- Middle of a laser welding head. Datum: the beam's axis z, forward; x up, y right.
- Lens barrels screw in at z = −15 and z = 90: M36 × 1.5, stems 10 long, shoulders Ø56. Screwed home, the front one must have its window drawer on the left and its gas port below.
- Mirror sleeve Ø34.16 inside, from z = −4 to 41, its mirror centred at z = 24; fixed by an M5 set screw from the left at z = 4.
- Camera: M16 × 1 from the top at z = 24, seeing the mirror.
- Bracket on the right, y = 30: M5 at x = ±12, z = 28 and 54; Ø4 dowels at x = 0, z = 21 and 59.
- Wire holder, same face: M4 at x = ±11, z = 79; Ø4 dowels at (13, 73) and (−13, 85).
- Cooling water: one M5 fitting left, one right, each with a 12 mm hexagon and a gasket under it.
- Load under 50 N; every gram counts on the arm.
- 1,000 a year.

Lenses, mirror and camera must agree on one axis, so they share one block. It is 60 mm square and 105 long, sawn from 6061 bar and milled; aluminium also carries heat to the water.

One bore of 34.2 runs right through and takes the mirror sleeve. Both M36 threads are cut on the same axis, 11.5 mm deep, so the barrels seat on the end faces and not on the thread's end. The front thread must start at the same angle on every body, timed to the barrel's thread, or drawer and gas port stop anywhere round the axis. The model shows threads as plain cylinders, so the drawing must fix that angle before the part is made.

The water passage is a straight cross hole near the rear, at x = −21.5 and z = 5, drilled from both sides until it meets. It leaves 2.3 mm to the bore. Spot faces of Ø16, 1.5 deep, give the gaskets a clean seat.

Underside and left side carry nothing between z = 15 and 73, so 10 mm is milled off there, down to 2.9 mm over the bore. The right side stays full: its M5 holes are up to 14 mm deep and stay blind. The dowel holes are reamed to 4.02, so bracket and wire holder return to the same place.

The part in CadQuery (millimetres):

```python
"""Head body."""

import math
import cadquery as cq

PITCH = {2: 0.4, 3: 0.5, 4: 0.7, 5: 0.8, 6: 1, 8: 1.25}
REAMING = 0.1
BEAM_HEIGHT = 80
BODY_W, BODY_REAR, BODY_FRONT, BODY_EDGE, BODY_BORE = 60, -15, 90, 4, 34.2
BODY_RELIEF = dict(z=44, long=58, deep=10)  # cut across the underside and the left side, for lightness
BODY_SEAM = dict(z=52, deep=0.8)  # V-groove across the top, between the mirror's end of the body and the lens's
BARREL_THREAD = 36
BARREL_PITCH = 1.5
BARREL_STEM = 10
MIRROR_Z = 24
SLEEVE_SCREW = dict(d=5, length=14, z=4, sunk=1.75)  # its cone sets the sleeve's depth and turn
CAMERA_THREAD = 16
WATER_X, WATER_Z = -21.5, 5
WATER_FACE, WATER_SUNK = 16, 1.5  # spot face, on which a fitting's gasket seals
HEAD_DOWEL = dict(d=4, length=16, proud=6, play=0.02, reamed=7, drilled=8)  # pressed in the bracket and the feed holder
M4_HOLE = (8.5, 10.5)
M5_HOLE = (11.5, 14)
WATER_HOLE = (6, BODY_W / 2 + 1)
CAMERA_HOLE = (10, 20)
BRACKET = dict(t=10, sunk=5.5, rear=-30, step=14, front=66, low=36, high=100, window=(32, 26), window_at=46,
               foot_screws=(0, 32, 58), foot_dowels=(-9, 47), head_screws=[(68, 28), (68, 54), (92, 28), (92, 54)], head_dowels=(21, 59))
FEED_HOLDER = dict(long=20, wide=25, high=34, z=79, out=16, screws=22, sunk=7)
HOLDER_DOWEL = dict(x=13, z=6)  # two, across the holder's corners, keep the wire's aim when it has been off


def tan(degrees):
    return math.tan(math.radians(degrees))


def turned(profile):
    return cq.Workplane("XZ").polyline(profile).close().revolve(360, (0, 0), (0, 1)).val()


def tapped(d, depth, drilled, pitch=None):
    """A blind tapped hole, from z = 0 down, with its drill's point."""
    core = (d - (pitch or PITCH[d])) / 2
    return turned([(0, 2), (d / 2, 2), (d / 2, -depth), (core, -depth), (core, -drilled), (0, -drilled - core / tan(59))])


def reamed(d, depth, drilled):
    """A blind reamed hole, from z = 0 down, with its drill's point."""
    core = (round(d) - REAMING) / 2
    return turned([(0, 2), (d / 2, 2), (d / 2, -depth), (core, -depth), (core, -drilled), (0, -drilled - core / tan(59))])


def placed(hole, points):
    """The hole at each point of a workplane."""
    return points.eachpoint(lambda place: hole.moved(place), True)


HEAD_DOWEL_HOLE = (HEAD_DOWEL["d"] + HEAD_DOWEL["play"], HEAD_DOWEL["reamed"], HEAD_DOWEL["drilled"])

# places on the head's right side, as (z, x)
BODY_SCREWS = [(z, up - BEAM_HEIGHT) for up, z in BRACKET["head_screws"]]
HOLDER_SCREWS = [(FEED_HOLDER["z"], side * FEED_HOLDER["screws"] / 2) for side in (-1, 1)]
HOLDER_DOWELS = [(side * HOLDER_DOWEL["x"], side * HOLDER_DOWEL["z"]) for side in (-1, 1)]  # from the holder's middle: up, and toward the fibre
BODY_DOWELS = [(z, 0) for z in BRACKET["head_dowels"]] + [(FEED_HOLDER["z"] - back, x) for x, back in HOLDER_DOWELS]

body = (
    cq.Workplane("XY", origin=(0, 0, BODY_REAR))
    .rect(BODY_W, BODY_W)
    .extrude(BODY_FRONT - BODY_REAR)
    .edges("|Z")
    .chamfer(BODY_EDGE)
    .faces(">Z")
    .workplane(origin=(0, 0, 0))
    .hole(BODY_BORE)
)

left_relief = (
    cq.Workplane("XY")
    .box(BODY_W, 2 * BODY_RELIEF["deep"], BODY_RELIEF["long"])
    .translate((0, -BODY_W / 2, BODY_RELIEF["z"]))
)
under_relief = (
    cq.Workplane("XY")
    .box(2 * BODY_RELIEF["deep"], BODY_W, BODY_RELIEF["long"])
    .translate((-BODY_W / 2, 0, BODY_RELIEF["z"]))
)
body = body.cut(left_relief).cut(under_relief)

seam = (
    cq.Workplane("XZ", origin=(BODY_W / 2, 0, BODY_SEAM["z"]))
    .polygon(4, 2 * BODY_SEAM["deep"])
    .extrude(BODY_W / 2, both=True)
)
body = body.cut(seam)

for end in (">Z", "<Z"):
    body = body.faces(end).workplane(origin=(0, 0, 0)).hole(BARREL_THREAD, BARREL_STEM + 1.5)
    body = body.faces(end).workplane(origin=(0, 0, 0)).hole(BARREL_THREAD - BARREL_PITCH, BARREL_STEM + 4)

camera_port = cq.Workplane("YZ", origin=(BODY_W / 2, 0, MIRROR_Z))
body = body.cut(placed(tapped(CAMERA_THREAD, *CAMERA_HOLE, 1), camera_port))

right_side = cq.Workplane("ZX", origin=(0, BODY_W / 2, 0))
body = (
    body.cut(placed(tapped(5, *M5_HOLE), right_side.pushPoints(BODY_SCREWS)))
    .cut(placed(tapped(4, *M4_HOLE), right_side.pushPoints(HOLDER_SCREWS)))
    .cut(placed(reamed(*HEAD_DOWEL_HOLE), right_side.pushPoints(BODY_DOWELS)))
)

sleeve_port = cq.Workplane("XZ", origin=(0, 0, SLEEVE_SCREW["z"])).circle(SLEEVE_SCREW["d"] / 2).extrude(BODY_W / 2)
body = body.cut(sleeve_port)

for plane, side in (("ZX", 1), ("XZ", -1)):  # cooling water
    origin = (WATER_X, side * (BODY_W / 2 - WATER_SUNK), WATER_Z)
    body = body.cut(cq.Workplane(plane, origin=origin).circle(WATER_FACE / 2).extrude(2 * WATER_SUNK))
    body = body.cut(placed(tapped(5, *WATER_HOLE), cq.Workplane(plane, origin=origin)))

result = body
```
